- Carries the free-running sprocket of a robot's track, outdoors in mud and rain. 1,000 a year.
- Distances run outward from the inner bearing's exposed face, in mm.
- Two ball bearings, 8 bore and 7 wide: 0 to 7 and 31 to 38.
- A loose spacer fills 38 to 50. A hub follows from 50 to 76.5; its bore is a hexagon, 7.05 across flats, and it clamps.
- The sprocket's middle plane is at 72.5. With the track jammed it pulls sideways with up to 327 N.
- Endwise, the shaft is to be held at 0 by a DIN 6799 clip, size 6, 0.7 thick.
- It turns at up to 260 rpm and passes no torque to speak of.

Bending decides this shaft. The sprocket hangs 38 mm beyond the centre of the outer bearing, so the moment there is 327 x 38 = 12,400 N mm. On a round section of 7.98 mm (49.9 mm³) that gives 249 MPa. Cold-drawn 303 stainless yields at about 415 MPa and resists rust in wet grass. In soft, annealed bar the margin would be gone.

I keep the bar round under both bearings, for full support and full section. The six flats, 7 mm across, run only over the outer 36 mm and start 0.5 mm before the hub. There the moment is already smaller.

The bar is turned to 88 mm, chamfered 0.7 mm at both ends, and grooved to 6 mm for the clip, with a 1.75 mm land left outside the groove. All flats are then milled in one clamping, so that they stay true to each other.

The model, in build123d:

```python
"""Idler shaft.

z runs outward from the shaft's inner end, which lies 2.5 mm inward of the inner bearing's exposed face.
The constants that end in _X or _FACE count from the middle of the robot, where that bearing face is at 89.5.
"""

from build123d import *

PLATE = 6
OUTER_X = 123
INNER_X = 94
OUTER_FACE = OUTER_X + PLATE / 2
INNER_FACE = INNER_X - PLATE / 2
REX_AF, REX_D, REX_CHAMFER = 7, 7.98, 0.7  # 8 mm REX: a 7 mm hexagon with its corners rounded
FLANGE_W = 1.5
SPACER_L = 12
SPACER_X = OUTER_FACE + FLANGE_W
HUB_X = SPACER_X + SPACER_L
IDLER_L, IDLER_STUB = 88, 2.5
IDLER_X = INNER_FACE - FLANGE_W - IDLER_STUB
IDLER_FLATS = IDLER_X + IDLER_L - HUB_X + 0.5  # milled on round bar, and only under the hub: both bearings lie on round journals
CLIP_GROOVE_D = 6
CLIP_GROOVE_W = 0.75
BASE = (Align.CENTER, Align.CENTER, Align.MIN)


def rex_bar(length, flats):
    """A bar with both ends chamfered, and REX flats back from its far end."""
    with BuildPart() as bar:
        Cylinder(REX_D / 2, length, align=BASE)
        chamfer(bar.edges().filter_by(GeomType.CIRCLE), REX_CHAMFER)
        with BuildSketch(Plane.XY.offset(length)):
            Circle(REX_D)
            RegularPolygon(REX_AF / 2, 6, major_radius=False, mode=Mode.SUBTRACT)
        extrude(amount=-flats, mode=Mode.SUBTRACT)
    return bar.part


with BuildPart() as shaft:
    add(rex_bar(IDLER_L, IDLER_FLATS))
    with BuildSketch(Plane.XY.offset(IDLER_STUB)):
        Circle(REX_D)
        Circle(CLIP_GROOVE_D / 2, mode=Mode.SUBTRACT)
    extrude(amount=-CLIP_GROOVE_W, mode=Mode.SUBTRACT)

result = shaft.part
```
